Please design the central tube of a four-way distillation adapter. It joins a ground cone below to three ports above.

Heights are from the cone's tip, on the vertical axis:
- Cone's neck: meets you at 26 mm; 16 mm outside, 11 mm bore.
- Middle port: meets you at 94 mm; 21 mm outside, 17 mm bore.
- Two side arms: level and opposed, centred at 67.5 mm, their ends 15 mm from the axis; 21 mm outside, 17 mm bore.

The neighbours expand 3.3 millionths per kelvin. A stand clamp for 15 to 30 mm rounds grips your part. An 8 mm shaft passes down the axis. The worst load is 40 N downwards, 50 mm off the axis, carried out through the lower end. Expect full vacuum, solvents, acid and 200 C, and the contents must be visible. We need 2,000 a year and have no money for moulds.

Visible contents, hot solvents and neighbours at 3.3 millionths per kelvin all point to borosilicate glass 3.3, fused to them. Without a mould, I start from 22 x 2.4 mm tube, neck it on a glass lathe and blow out the sides.

The tube is heavier than the 2 mm arms because its wall must supply two lips. They stand only 4 mm proud, so that they can finish 2 mm thick. Their corners are blended at 2 mm outside and 4.4 mm inside, which keeps the wall even.

The neck widens between about 31 and 42 mm. The bore's slope sits 0.5 mm higher, which holds the sloping wall near 2.4 mm. In the neck, 40 N x 50 mm over 312 mm³ is 6.4 MPa of bending, or 6.0 MPa of tension after direct compression.

The top 4 mm draws in from 22 to 21 mm to meet the port. The 22 mm barrel suits the clamp in diameter; whether its jaws fit the 13 mm of plain barrel below the lips is to be tested.

The part in build123d (millimetres):

```python
"""Stem. Necked heavy tube with two low opposed lips, blown out of its wall, that take the arms."""

from build123d import *

CROSS_Z = 67.5
MIDDLE_Z = 94  # seal under the middle socket
CONE_L = 26  # seal to the cone's neck
NECK_D, NECK_WALL = 16, 2.5  # 6 MPa under a hard push on a side socket
CONE_BORE = NECK_D - 2 * NECK_WALL  # open right through
STEM_D, STEM_WALL = 22, 2.4  # heavy enough to give the lips their wall
STEM_BORE = STEM_D - 2 * STEM_WALL
NECK_Z, NECK_R = 32.5, 5  # where the neck begins to widen
BELLY_Z, BELLY_R = 38.5, 13  # where it reaches the tube's size
BORE_LAG = 0.5  # the bore widens so much higher up, which keeps the wall even
LIP_X = 15  # seals between the side lips and the arms
RIPPLE_L, RIPPLE_H, RIPPLE_R = 1.6, 0.4, 1  # the swelling of each of these seams
BLEND_R = 2
TUCK_L, TUCK_R = 3, 14  # the top draws in to the socket's foot
ARM_D, ARM_WALL = 21, 2
ARM_BORE = ARM_D - 2 * ARM_WALL
STEM_OUTSIDE = [(NECK_D / 2, CONE_L), (NECK_D / 2, NECK_Z, NECK_R), (STEM_D / 2, BELLY_Z, BELLY_R),
                (STEM_D / 2, MIDDLE_Z - TUCK_L, TUCK_R), (ARM_D / 2, MIDDLE_Z)]
STEM_INSIDE = [(CONE_BORE / 2, CONE_L), (CONE_BORE / 2, NECK_Z + BORE_LAG, NECK_R + NECK_WALL),
               (STEM_BORE / 2, BELLY_Z + BORE_LAG, BELLY_R - STEM_WALL),
               (STEM_BORE / 2, MIDDLE_Z - TUCK_L, TUCK_R), (ARM_BORE / 2, MIDDLE_Z)]
LIP_OUTSIDE = [(ARM_D / 2, 0), (ARM_D / 2, LIP_X - RIPPLE_L, RIPPLE_R),
               (ARM_D / 2 + RIPPLE_H, LIP_X - RIPPLE_L / 2, RIPPLE_R), (ARM_D / 2, LIP_X)]


def half_section(outside, inside):
    """The face between two outlines, upright in the XZ plane, with its corners rounded."""
    corners = outside + inside[::-1]
    with BuildSketch() as section:
        with BuildLine():
            Polyline([corner[:2] for corner in corners], close=True)
        make_face()
        for r, z, radius in (corner for corner in corners if len(corner) == 3):
            fillet(section.vertices().sort_by_distance((r, z, 0))[0], radius)
    return Plane.XZ * section.sketch


axis = [(0, CONE_L), (0, MIDDLE_Z)]
right, left = (Plane((0, 0, CROSS_Z), x_dir=(0, 0, 1), z_dir=(side, 0, 0)) for side in (1, -1))
with BuildPart() as lip:
    revolve(half_section(LIP_OUTSIDE, [(0, 0), (0, LIP_X)]), Axis.Z)
with BuildPart() as bores:
    revolve(half_section(STEM_INSIDE, axis), Axis.Z)
    with BuildSketch(right):
        Circle(ARM_BORE / 2)
    extrude(amount=LIP_X, both=True)
    fillet(bores.edges().filter_by(GeomType.BSPLINE), BLEND_R + STEM_WALL)
with BuildPart() as stem:
    revolve(half_section(STEM_OUTSIDE, axis), Axis.Z)
    with Locations(right, left):
        add(lip.part)
    fillet(stem.edges().filter_by(GeomType.BSPLINE), BLEND_R)
    add(bores.part, mode=Mode.SUBTRACT)

result = stem.part
```
